Our quadcopter's legs push into sockets and snap in place. I need the ring on the leg that the catch hooks behind, and that also stops the leg at the right depth.

The datum is the socket's mouth, measured outward along the leg. The leg is a carbon tube 10 mm in diameter, and the bore in the mouth is chamfered to 10.8 mm. The catch is a springy leaf with a barb on one side. The barb's tip is 5.3 mm from the leg's axis and 3.1 mm from the mouth. Its holding face leans back 25°, so that a pull draws it inward, and its entry side slopes at 20°. Beside the ring the leaf leaves 6.8 mm of radius free.

A hard landing pushes 110 N up the leg, and a careless tug pulls 50 N. The ring must lift the barb smoothly on its way in. 800 a year.

Landing push and pull both pass through this ring into a plain tube, so it is bonded on, with a bore of 10.1 mm that leaves a thin film of glue. I turn it from 7075-T6, because the barb scrapes over its edge at every assembly.

The outside is 13 mm, 0.3 mm inside the leaf. At its rim the ring reaches 3.5 mm from the mouth. The back is hollowed at the barb's own 25°, which leaves 0.15 mm of play, and a pull wedges the barb deeper instead of letting it ride off. The second chucking cuts this hollow.

In front, a slender chamfer, 0.4 mm deep over 1.1 mm, has the same 20° slope as the barb's entry side, so the two slide over each other smoothly. A flat of 12.2 mm remains, which lands on the mouth outside its 10.8 mm chamfer.

The glued length is 2.8 mm, so 110 N over π × 10 × 2.8 = 88 mm² is 1.3 MPa in shear, modest for a structural adhesive.

CAD program (build123d, mm):

```python
"""Leg collar."""

import math
from build123d import *

LEG_D = 10
LEG_COLLAR_R = 6.5
LEG_COLLAR_T = 3.5
BARB_UNDERCUT = 25
BARB_RAMP = 20
CUT = Mode.SUBTRACT
PITCHES = {2: 0.4, 2.5: 0.45, 3: 0.5, 4: 0.7}


def tan(angle):
    return math.tan(math.radians(angle))


def figure(plane, *points):
    """A sketch through corners (x, y) or (x, y, radius)."""
    with BuildSketch(plane) as sketch:
        Polygon(*[p[:2] for p in points], align=None)
        for x, y, radius in (p for p in points if len(p) == 3):
            fillet(sketch.vertices().sort_by_distance((x, y, 0))[0], radius)
    return sketch.sketch


def turned(profile, plane=Plane.XY, mode=Mode.ADD):
    """Revolves corners (r, z) about the plane's normal."""
    side = Plane(plane.origin, x_dir=plane.x_dir, z_dir=-plane.y_dir)
    revolve(figure(side, *profile), Axis(plane.origin, plane.z_dir), mode=mode)


def drill(bores):
    tools = []
    for b in bores:
        r, rim = b.d / 2, max(b.sink - b.d, 0) / 2
        side = [(0, -1), (r + rim, -1), (r + rim, 0), (r, rim)] if rim else [(0, -1), (r, -1)]
        if b.kind == "tap" and b.blind:
            core, deep = r - PITCHES[b.d] / 2, b.depth + 3 * PITCHES[b.d]
            side += [(r, b.depth), (core, b.depth), (core, deep), (0, deep + 0.6 * core)]
        else:
            side += [(r, b.depth), (0, b.depth + 0.6 * r * b.blind)]
        with BuildPart() as tool:
            turned(side, Plane(b.at, z_dir=b.way))
        tools.append(tool.part)
    add(tools, mode=CUT)


COLLAR_BORE = LEG_D + 0.1
LEG_COLLAR = [(COLLAR_BORE / 2, 0), (LEG_COLLAR_R - 0.4, 0), (LEG_COLLAR_R, 0.4 / tan(BARB_RAMP)), (LEG_COLLAR_R, LEG_COLLAR_T),
              (COLLAR_BORE / 2, LEG_COLLAR_T - (LEG_COLLAR_R - COLLAR_BORE / 2) * tan(BARB_UNDERCUT))]
profile = LEG_COLLAR
holes = ()

with BuildPart() as piece:
    turned(profile)
    if holes:
        drill(holes)

result = piece.part
```
